- Role: the closed front end of an air actuator that curls and straightens a patient's finger.
- Measured from the middle of the last saddle, on the actuator's axis, 11.5 mm above the cloth.
- Last saddle: 6 mm long, 8 mm bore.
- Tip cap: an 8 mm bore begins 17 mm ahead. A groove of 10.8 mm diameter and 3.1 mm width is centred at 20.4 mm, with a solid wall in front. Bore and groove are open to one side.
- Behind the saddle the actuator runs on as one air space.
- Pressure up to 100 kPa, pushing the cap with about 10 N. Suction of 30 kPa must pull it back with about 3 N.
- It bends by up to 42 degrees and lengthens by up to 12 mm, in 3 s.
- Yearly need: 150,000.

This end must push and also pull. It therefore closes in a bulb of 10.5 mm diameter and 2.8 mm length, which slides sideways into the cap's groove. Under pressure its flat front bears on the cap's wall. Under suction its shoulder pulls: between its round edges it is flat from 8.6 to 9.1 mm diameter, and beside the bore's open side about 5 mm2 of that bear on the cap. So 3 N load it with about 0.6 MPa, far below the 10 MPa or so that soft PVC stands.

Behind the bulb a short 8 mm land sits in the cap's bore. Four folds with crests of 16 to 16.5 mm and roots of 8.4 mm fill the 13.4 mm back to the saddle's land. They hold about 37 mm of wall, enough to lengthen by 12 mm and bend without stretching.

The part is plasticised PVC with a 0.4 mm wall, blow moulded with the whole actuator. The mould closes the tip, so no plug has to be bonded in.

The model, in CadQuery:

```python
"""Tip bellows.

x runs toward the fingertip. The origin lies on the cloth under the middle of the last saddle, 11.5 mm below the actuator's axis."""

import math
import cadquery as cq

PITCH = 20
BEND = 7
AXIS_H = 11.5
LAND_D, FOLD_R, FOLD_PLAY = 8, 0.5, 0.3
ZIGZAG = (2.3, 9.5)  # radii of its inner and outer corners
FOLDS = 4
SKIN = 0.4  # wall
BULB_D, BULB_L, BULB_X = 10.5, 2.8, 0.4  # the closed tip, by which suction pulls the cap
SADDLE_L = 6
HALF = SADDLE_L / 2


def bellows_line(past):
    """The middle of the wall, from past behind the saddle to the closed tip, closed beyond the axis."""
    land, bulb, tip = (LAND_D - SKIN) / 2, (BULB_D - SKIN) / 2, PITCH + BULB_X
    start, flanks = HALF + FOLD_PLAY, 2 * FOLDS
    fold = (PITCH - SADDLE_L - 2 * FOLD_PLAY) / flanks
    rear, front = (tip + side * (BULB_L - SKIN) / 2 for side in (-1, 1))
    points = [(-past, land)]
    points += [(start + n * fold, ZIGZAG[n % 2] if 0 < n < flanks else land) for n in range(flanks + 1)]
    points += [(rear, land), (rear, bulb), (front, bulb), (front, -past), (-past, -past)]
    line = cq.Sketch().polygon(points + points[:1]).vertices().fillet(FOLD_R)
    return line.reset().wires().val()


# The end is square, and just meets the next span on the outside of the bend
root = -LAND_D / 2 * math.tan(math.radians(BEND / 2))
line = bellows_line(past=3)

profile = (
    cq.Sketch()
    .face(line.offset2D(SKIN / 2)[0])
    .face(line.offset2D(-SKIN / 2)[0], mode="s")
    .push([(root + PITCH, AXIS_H)])
    .rect(2 * PITCH, 2 * AXIS_H, mode="i")
    .reset()
)

# Blown straight, in one piece.
result = (
    cq.Workplane("XY", origin=(0, 0, AXIS_H))
    .placeSketch(profile)
    .revolve(360, (0, 0, 0), (1, 0, 0))
)
```
